On top of a valve actuator, a coloured drum turns with the valve and is seen from the side through two windows in a black cup. It is driven by a steel shaft whose end stands 10 mm above the roof. The shaft's last 8 mm is knurled to 5.01 mm, with a flat 2 mm from the axis. The cup is 24.4 mm across inside at roof level and 22.8 mm at 11.5 mm up, with its ceiling at 12.2 mm. For service, the roof lifts off over the drum through a 23 mm hole. The drum turns 90° in 13 s, carries no load and lives at -5 to 45 °C behind a clear dome. 5,000 a year are needed.

There is no load, so visibility and room decide the shape. The drum is a cup turned upside down, moulded in red ABS. It is 22 mm across at the base, which passes the 23 mm hole, and narrows by 2° a side for draft. That leaves 0.8 mm or more to the black cup all round. At 11.5 mm high it clears the ceiling by 0.7 mm.

Side and top are both about 1.5 mm thick, so the part cools evenly. An 8.5 mm boss hangs 3 mm down from the top, with 0.5 mm fillets at its root. Its D-shaped hole is 4.97 mm, so it presses on to the knurl with 0.04 mm of grip. The flat sets its angle, and the shaft's end stops against the closed top.

One weakness remains: the side is the same red all round. Until it is printed or painted in sectors, the windows can't tell open from shut.

The model, in OpenSCAD:

```openscad
// Beacon drum.

$fn = 96;

TIGHT = 0.03;
ROOF = 111;
CAMSHAFT_Z = [45, 121];
DRUM_FLAT = 2;
SPIGOT_D = 5;

high = CAMSHAFT_Z[1] - ROOF;
top = high + 1.5;
boss_h = 3;
wall_taper = 2;
boss_taper = 1;
fillet_r = 0.5;
eps = 0.01;

// Points on an arc about c, from angle a0 to a1.
function arc(c, r, a0, a1, n = 24) =
    [for (i = [0 : n]) let (a = a0 + (a1 - a0) * i / n) c + r * [cos(a), sin(a)]];

module d_section(d, flat) {
    intersection() {
        circle(d = d);
        translate([-d, -d]) square([d + flat, 2 * d]);
    }
}

// Half section of the drum, with the boss under its closed top.
module drum_profile() {
    fillet_z = high - fillet_r;
    boss_fillet_x = 8.5 / 2 - fillet_r * tan(boss_taper) + fillet_r / cos(boss_taper);
    wall_fillet_x = 19 / 2 - fillet_z * tan(wall_taper) - fillet_r / cos(wall_taper);

    polygon(concat(
        [[0, high - boss_h], [8.5 / 2 - boss_h * tan(boss_taper), high - boss_h]],
        arc([boss_fillet_x, fillet_z], fillet_r, 180 - boss_taper, 90),
        arc([wall_fillet_x, fillet_z], fillet_r, 90, wall_taper),
        [[19 / 2, 0], [22 / 2, 0], [22 / 2 - top * tan(wall_taper), top], [0, top]]
    ));
}

difference() {
    rotate_extrude() drum_profile();

    translate([0, 0, high - boss_h - eps])
        linear_extrude(boss_h + eps)
            d_section(SPIGOT_D - TIGHT, DRUM_FLAT);
}
```
